The barrel of an air cylinder joins two end covers and gives the piston its running surface. Take the front cover's mounting face as datum; the rear cover's is 104 mm behind it, and the joint is the same at both ends. Each cover offers a spigot of 32.06 mm diameter from 19.0 to 21.1 mm from its own face. Ahead of that, a 45° slope leads down into a groove 1.1 mm deep, and at 17.1 mm a ridge of 33.7 mm diameter stands in front.

The bore is 32 mm. The piston's seal measures 33.0 mm before it enters. Pressure reaches 1.0 MPa, which pulls the covers apart with 804 N. The joint must be airtight, and coolant wets the outside. We build 300 cylinders a year.

Coolant outside and a sliding seal inside suit 304 stainless. I saw it from 33.7 mm tube, turn the ends and finish the bore to 32 mm. The wall is then 0.85 mm. At 1.0 MPa the hoop stress is 32 / (2 x 0.85) = 19 MPa, and the covers' 804 N adds only about 9 MPa lengthwise.

So thin a wall can't carry a thread, but it rolls easily. After the covers are pressed in, each end is rolled inward at 45° into the cover's groove, 1.1 mm deep, and that lip holds the end thrust. Sealant on the spigot makes the joint tight.

Before rolling, each end is coned inside to 33.2 mm. The cone lets the 33.0 mm seal slip in without being cut, and it thins the edge so that it folds into the groove. The outside stays plain and flush with the covers' ridges.

The part in FreeCAD (millimetres):

```python
"""Tube, drawn with its ends rolled in. Origin on the axis at the front cover's mounting face, x toward the rear cover."""

import math
import FreeCAD as App
import Part
from FreeCAD import Vector

STROKE = 40  # the piston's travel
BORE = 32
BODY_L = 64 + STROKE
TUBE_OD = 33.7
TUBE_LEAD_L, TUBE_LEAD = 1.7, 0.6  # the mouth is 33.2, and the piston seal 33.0 in its groove
GROOVE_W = 0.8
RIDGE_X = 17.1
CRIMP_DEPTH = 1.1  # the tube is rolled in at 45 degrees
CRIMP_X = RIDGE_X + GROOVE_W + CRIMP_DEPTH


def outline(points):
    """A closed face through the points; for a piece turned about x they are (x, radius)."""
    corners = [Vector(x, y, 0) for x, y in points]
    return Part.Face(Part.makePolygon(corners + corners[:1]))


def tube_end_section(rolled):
    """From the bore round the tube's front end. Before it is rolled into the cover's groove, the end is straight outside and coned inside."""
    r, s = BORE / 2, TUBE_OD / 2
    if rolled:
        slant, tip = (s - r - TUBE_LEAD) * math.sin(math.radians(45)), (CRIMP_X - CRIMP_DEPTH, r - CRIMP_DEPTH)
        return [(CRIMP_X, r), tip, (tip[0] - slant, tip[1] + slant), (CRIMP_X - (s - r) * math.tan(math.radians(22.5)), s)]
    return [(RIDGE_X + TUBE_LEAD_L, r), (RIDGE_X, r + TUBE_LEAD), (RIDGE_X, s)]


rolled = True

end = tube_end_section(rolled)
tube = outline([*end, *[(BODY_L - x, y) for x, y in reversed(end)]]).revolve(Vector(0, 0, 0), Vector(1, 0, 0), 360)

result = tube
Part.show(result)
```
